A round motor can, 15 mm in diameter, lies under a flat plate and must be kept pressed up against it without rattling. Below the can is a pocket of 17 x 8 mm with 3.2 mm corners, its long side along the motor and its floor 1.5 mm under the can's lowest line. The wheel pushes up with about 5 N at a point 12.5 mm outside the plate's edge, while the pocket's middle lies 10.5 mm inside it; 600 are needed a year, for indoor robots.

A spring with almost no height is wanted, and a piece of rubber does it. The pad is cut from 2 mm sheet, so in the 1.5 mm gap it is squeezed by 0.5 mm, a quarter, along its middle.

To keep the can from tipping it must give 5 x 12.5 / 10.5 = 6 N. The squeeze should give about 55 N, an estimate to be tested, which leaves room for knocks and for rubber that takes a set.

The can is round, so it touches only 2 x √(7.5² - 7²) = 5.4 mm of the width. At 7 mm the pad covers that. It is 16 mm long with R3 corners, and the 0.5 mm left all round gives the squeezed rubber somewhere to go.

CAD program (build123d, mm):

```python
"""Motor pad."""

from build123d import *

MOTOR_PAD_L = 16
MOTOR_PAD_W = 7
MOTOR_PAD_T = 2
MOTOR_PAD_R = 3


def both_sides(corners):
    """A face from the corners (x, y, radius) of its +x half, front to rear."""
    corners = [*corners, *((-x, y, r) for x, y, r in reversed(corners))]
    face = Face(Wire.make_polygon([(x, y) for x, y, _ in corners]))
    for x, y, r in corners:
        if r:
            face = face.fillet_2d(r, [face.vertices().sort_by_distance((x, y, 0))[0]])
    return face


def pad_plan(length, width, radius=1):
    return both_sides([(length / 2, -width / 2, radius), (length / 2, width / 2, radius)])


plan = pad_plan(MOTOR_PAD_L, MOTOR_PAD_W, MOTOR_PAD_R)
with BuildPart() as pad:
    extrude(plan, MOTOR_PAD_T, dir=(0, 0, 1))

result = pad.part
```
